- Job: hold the bearing at the undriven end of a ball screw and let it shift lengthwise as the screw warms.
- Datum: the screw axis, at the bearing's mid-width.
- Bearing: 26 mm outside, 8 mm wide. Its inner ring is fixed on the turning screw. It may sit up to 4 mm off the middle either way and must still slide 0.1 mm.
- Bed: 25 mm below the axis, with two M6 threads at 23 mm either side. A locating ledge stands 30 mm to one side. Both distances hold within 0.05 mm.
- Other machines use an upright plate instead: four M5 threads, 23 mm either side, level with the axis and 18 mm below it.
- A table passes 20 mm above the axis; screw heads must clear it too.
- Load: 1,200 N radially in any direction, no thrust.
- Oil mist, no chips. 5,000 a year.

The bearing has to slide, so the bore is 26 H7 and runs straight through, finished in one pass. At 20 mm thick, less a 1 mm chamfer at each end, it carries the full bearing up to 5 mm off the middle.

The crown stops 18 mm above the axis, 2 mm under the table, with 5 mm of steel over the bore. Shoulders 7.5 mm above the axis take the M6 heads, which end 12 mm above it. The 10.8 mm counterbores clear the crown's flank by 0.6 mm.

C45 flat bar is milled, then ground on base and reference side. The bore is located from these two faces, which ties the axis to bed and ledge. Steel also resists wear from the sliding ring better than aluminium. Pressure in the bore is only 1,200 / (26 x 8) = 5.8 MPa.

The 6.6 mm foot holes cross the 5.5 mm face holes, so only one pattern can be used at a time. Black oxide protects the steel without closing the fit.

The model, in CadQuery:

```python
"""Housing, drawn upside down: the base is at +Y, the crown at -Y. The origin is on the screw axis, at mid-thickness."""

import cadquery as cq

EDGE = 1  # chamfer of outer edges and bores
BREAK = 0.5  # chamfer of bolt holes
WIDTH, HEIGHT = 60, 43
THICK = 20
BASE = 25  # base to axis
SHOULDER = 32.5  # base to shoulders
CROWN_W = 34
BORE = 26  # H7 seat for a 6000 bearing
BOLT_SPAN, BOLT_ROWS = 46, 18
FACE_HOLE = 5.5
FACE_HOLES = [(side * BOLT_SPAN / 2, y) for side in (-1, 1) for y in (0, BOLT_ROWS)]
FOOT_HOLE, CBORE, CBORE_DEPTH = 6.6, 10.8, 1.5  # for M6 socket screws
FOOT_HOLES = [(side * BOLT_SPAN / 2, 0) for side in (-1, 1)]


def symmetric(right):
    """A whole outline, anticlockwise, from its right half."""
    return right + [(-x, y) for x, y in reversed(right)]


HOUSING_OUTLINE = symmetric([(CROWN_W / 2, BASE - HEIGHT), (CROWN_W / 2, BASE - SHOULDER),
                             (WIDTH / 2, BASE - SHOULDER), (WIDTH / 2, BASE)])

# of the crown: they stay sharp
roots = cq.selectors.BoxSelector((-CROWN_W / 2 - 1, BASE - SHOULDER - 1, -1),
                                 (CROWN_W / 2 + 1, BASE - SHOULDER + 1, 1))

housing = (
    cq.Workplane("XY")
    .polyline(HOUSING_OUTLINE).close()
    .extrude(THICK / 2, both=True)
    .edges(-roots).chamfer(EDGE)
)

housing = (
    housing
    .faces(">Z").workplane(origin=(0, 0, 0))
    .hole(BORE)
    .faces("|Z").edges("%CIRCLE").chamfer(EDGE)
)

housing = (
    housing
    .faces(">Z").workplane(origin=(0, 0, 0))
    .pushPoints(FACE_HOLES)
    .hole(FACE_HOLE)
    .faces("|Z").edges("%CIRCLE").edges(cq.selectors.RadiusNthSelector(0)).chamfer(BREAK)
)

housing = (
    housing
    .copyWorkplane(cq.Workplane("XZ", origin=(0, BASE - SHOULDER, 0)))
    .pushPoints(FOOT_HOLES)
    .cboreHole(FOOT_HOLE, CBORE, CBORE_DEPTH)
    .faces(">Y").edges("%CIRCLE").chamfer(BREAK)
)

result = housing
```
